Design the piece that carries a drone's motor on the tip of its arm. 600 a year; it works in rain and sea water, and must not hold any.

Datum: x = 0 on the motor's axis, x outward; z = 0 on the arm's axis.
- Arm: a carbon tube, 16 outside and 14 inside, ending at x = -30, with an upright 2.7 mm hole at x = -44 for an M2.5 bolt.
- Below the tube a cap, 27 wide, runs from x = -59 to -29. Four 2.2 mm tapping screws go down into it at x = -53 and -35, y = ±10.6.
- Above, the motor's flat plate, 1.5 thick and ending at x = -22 toward the arm, lies at z = 0.5, with 2.2 mm tapping screws at (23, ±12) and (-14, ±19.5). Screw heads hang 1.7 mm below it, within 12.4 mm of the axis.
- Three motor leads, 1.9 mm each, leave the tube's end and turn up on the +y side.

The motor lifts with 21 N and twists with 0.45 N m.

A split grip, a neck and a platform in one piece save joints at the end of a shaking arm. Printing in PA12, platform level, makes that shape without a mould.

The grip's upper half matches the cap: 30 mm long and 27 wide, with ribs between the screws, and has a 4 mm lip behind. A gap of 0.5 mm between the halves lets the screws squeeze the tube. The cross bolt stops it turning.

The platform is a shallow tray, 7.5 mm high, with walls of 1.6 to 2 mm and a 1.2 mm floor. The hollow takes the hanging screw heads, and a 10 mm hole drains it. Behind x = -14 it is solid, to lead the load from the neck to the nearer screws.

The neck is 21 mm wide. Its underside is cut away at z = -3.2, so that the leads can leave the tube and turn aside. The thinnest section left is 5.7 mm, 24.5 mm from the motor's axis: 21 x 24.5 / 114 mm³ = 4.5 MPa, about a tenth of the nylon's strength.

The model, in CadQuery:

```python
"""Motor mount. A shallow tray under the motor plate, on a neck that grows out of the upper half of the sleeve."""

import cadquery as cq

M25_CLEAR = 2.9
ST22_CLEAR = 2.5
ST22_PILOT = 1.7
TUBE_D, TUBE_BORE, TUBE_END = 16, 14, 30  # the tube ends this far short of the motor's axis
MOUNT_CORNERS = [(28, 13), (14, 25), (-14, 25), (-22, 17)]
MOUNT_LOW, MOUNT_TOP, MOTOR_PLATE_T = -7, 0.5, 1.5
MOUNT_WALL, MOUNT_FLOOR = 2, 1.2
MOUNT_PANEL = (20, 4.5, 0.4)  # sunk into each long side
MOUNT_SCREWS = [(23, 12), (-14, 19.5)]
GRIP_FROM, GRIP_TO, GRIP_W, GRIP_H, GRIP_LIP, GRIP_GAP, GRIP_BACK, NECK_W = -59, -29, 27, 21, 4, 0.5, 15, 21
GRIP_SCREWS = (-53, -35)
GRIP_SCREW_Y = 10.6
GRIP_SEAT = 6.5
GRIP_BOLT = -44
GRIP_BOLT_SEAT = 9
LEAD_WAY, LEAD_WAY_LONG, LEAD_ROOF = 11, 6.5, -3.2  # the phase leads leave under the neck, on its +y side
MOTOR_Z = MOUNT_TOP + MOTOR_PLATE_T
SIDES = (1, -1)
PLATE_SCREWS = [(x, s * y) for x, y in MOUNT_SCREWS for s in SIDES]
GRIP_HOLES = [(x, s * GRIP_SCREW_Y) for x in GRIP_SCREWS for s in SIDES]


def grip_half(side, lip):
    """The upper (1) or lower (-1) half of the sleeve on the tube's tip, ribbed between its screws."""
    half, high = GRIP_W / 2, GRIP_H / 2
    section = [(-half, GRIP_GAP / 2), (half, GRIP_GAP / 2), (half, GRIP_SEAT), (GRIP_BACK / 2, GRIP_SEAT), (4.5, high), (-4.5, high), (-GRIP_BACK / 2, GRIP_SEAT), (-half, GRIP_SEAT)]
    ribs = [(-half, GRIP_SEAT), (half, GRIP_SEAT), (half - 3, high), (3 - half, high)]
    grip = (
        cq.Workplane("YZ", origin=(GRIP_FROM, 0, 0))
        .polyline([(side * y, side * z) for y, z in section]).close()
        .extrude(GRIP_TO - GRIP_FROM)
    )
    for x in (GRIP_FROM, GRIP_BOLT - 5.5, GRIP_BOLT + 3.5, GRIP_TO - 2):
        grip = grip.union(
            cq.Workplane("YZ", origin=(x, 0, 0))
            .polyline([(side * y, side * z) for y, z in ribs]).close()
            .extrude(2)
        )
    if lip:
        grip = grip.union(
            cq.Workplane("XZ")
            .polyline([(GRIP_FROM - lip, high), (GRIP_FROM - lip, GRIP_SEAT), (GRIP_FROM, GRIP_SEAT - 3), (GRIP_FROM, high)]).close()
            .extrude(GRIP_BACK / 2, both=True)
        )
    tube_end = cq.Workplane("YZ", origin=(-TUBE_END, 0, 0))
    return (
        grip
        .cut(tube_end.circle(TUBE_D / 2).extrude(GRIP_FROM))
        .cut(tube_end.circle(TUBE_BORE / 2).extrude(2))
        .cut(cq.Workplane("XY").center(GRIP_BOLT, 0).circle(M25_CLEAR / 2).extrude(GRIP_H, both=True))
    )


rear, grip = MOUNT_CORNERS[-1][0], grip_half(1, GRIP_LIP)
outline = MOUNT_CORNERS + [(x, -y) for x, y in MOUNT_CORNERS[::-1]]

mount = (
    cq.Workplane("XY", origin=(0, 0, MOUNT_LOW))
    .polyline(outline).close()
    .extrude(MOUNT_TOP - MOUNT_LOW)
    .edges("|Z").fillet(3)
    .faces("<Z").edges().chamfer(0.6)
)
panels = (
    cq.Workplane("XY", origin=(0, 0, (MOUNT_LOW + MOUNT_TOP) / 2))
    .pushPoints([(0, s * MOUNT_CORNERS[1][1]) for s in SIDES])
    .box(MOUNT_PANEL[0], 2 * MOUNT_PANEL[2], MOUNT_PANEL[1])
)
mount = mount.cut(panels)

floor = cq.Workplane("XY", origin=(0, 0, MOUNT_LOW + MOUNT_FLOOR))
pocket = (
    floor.polyline(outline).close()
    .offset2D(-MOUNT_WALL)
    .extrude(-MOUNT_LOW)
    .edges("|Z").fillet(3 - MOUNT_WALL)
)
posts = floor.pushPoints(PLATE_SCREWS).circle(3).extrude(-MOUNT_LOW)
# a solid bar from the neck to the two nearer screws
bar = floor.center(MOUNT_SCREWS[1][0] - GRIP_W / 2, 0).rect(GRIP_W, 2 * GRIP_W).extrude(-MOUNT_LOW)
mount = mount.cut(pocket.cut(posts).cut(bar))

neck = (
    cq.Workplane("XZ")
    .polyline([
        (GRIP_TO + 0.3, MOUNT_LOW), (rear, MOUNT_LOW), (rear, MOUNT_TOP), (rear - 0.3, MOUNT_TOP), (rear - 0.3, MOTOR_Z + 0.5), (GRIP_TO + 4.5, MOTOR_Z + 0.5),
        (GRIP_TO, GRIP_H / 2), (GRIP_TO - 1, GRIP_H / 2), (GRIP_TO - 1, GRIP_GAP / 2), (GRIP_TO + 0.3, GRIP_GAP / 2),
    ]).close()
    .extrude(NECK_W / 2, both=True)
)
mount = mount.union(neck).union(grip)

lead_way = (
    cq.Workplane("XY")
    .box(LEAD_WAY_LONG, NECK_W, GRIP_H, centered=False)
    .translate((-TUBE_END, -LEAD_WAY / 2, LEAD_ROOF - GRIP_H))
)
result = (
    mount
    .cut(lead_way)
    .cut(cq.Workplane("XY").circle(5).extrude(GRIP_H, both=True))  # drain
    .cut(cq.Workplane("XY").pushPoints(PLATE_SCREWS).circle(ST22_PILOT / 2).extrude(GRIP_H, both=True))
    .cut(cq.Workplane("XY").pushPoints(GRIP_HOLES).circle(ST22_CLEAR / 2).extrude(GRIP_H, both=True))
    .cut(cq.Workplane("XY", origin=(GRIP_BOLT, 0, GRIP_BOLT_SEAT)).circle(5.2 / 2).extrude(2))
)
```
